In a telescope, a prism sits in a round cage and must be held from the front by a part that also limits the incoming light. Measured from the optical axis, the prism's flat face is 26 mm wide and reaches from 11.5 mm below to 11.3 mm above. The light beam there is round, 25.3 mm across. The cage offers screw holes for 2.2 mm screws, 16 mm to either side, whose heads are 4.2 mm wide. A coil spring of 42.5 mm outside diameter and 1.6 mm wire stands on the part and pushes with up to 9.5 N. A sliding cell with a 45.8 mm bore passes around it. Dry nitrogen must be able to flow in and out of the cage. Yearly need: 20,000.

A flat disc does all of this, so I stamp it from 0.5 mm steel DC01 and blacken it against glare. Its diameter is 43.5 mm: wide enough to seat the 42.5 mm spring, and 1.15 mm clear of the sliding cell all round.

The window is 25.4 mm wide, which passes the beam's full width, and 22.6 mm high, which the prism's face dictates. Straight edges alone would overlap the glass by 0.3 mm or less. Corners of 9 mm radius cover the corners of the prism's face and give four real bearing patches, and take only about 0.2 mm more off the round beam.

The two screw holes are 2.5 mm, so the disc can shift a little as the prisms are centred. They leave 2 mm of metal beside the window. A 2.4 mm hole, 17 mm above the axis, lets the gas through.

The model, in CadQuery:

```python
"""Prism clamp."""

import cadquery as cq

VENT = 2.4
CAGE_SCREW_X = 16
CAGE_CLEAR = 2.5
CAGE_VENT_Y = 17
CAGE_HOLES = [(-CAGE_SCREW_X, 0, CAGE_CLEAR), (CAGE_SCREW_X, 0, CAGE_CLEAR), (0, CAGE_VENT_Y, VENT)]
CLAMP_D, CLAMP, CLAMP_WINDOW = 43.5, 0.5, (25.4, 22.6, 9)

width, height, radius = CLAMP_WINDOW
window = cq.Workplane("XY").rect(width, height).extrude(CLAMP).edges("|Z").fillet(radius)

clamp = cq.Workplane("XY").circle(CLAMP_D / 2).extrude(CLAMP).cut(window)
for x, y, d in CAGE_HOLES:
    clamp = clamp.cut(cq.Workplane("XY").center(x, y).circle(d / 2).extrude(CLAMP))

result = clamp
```
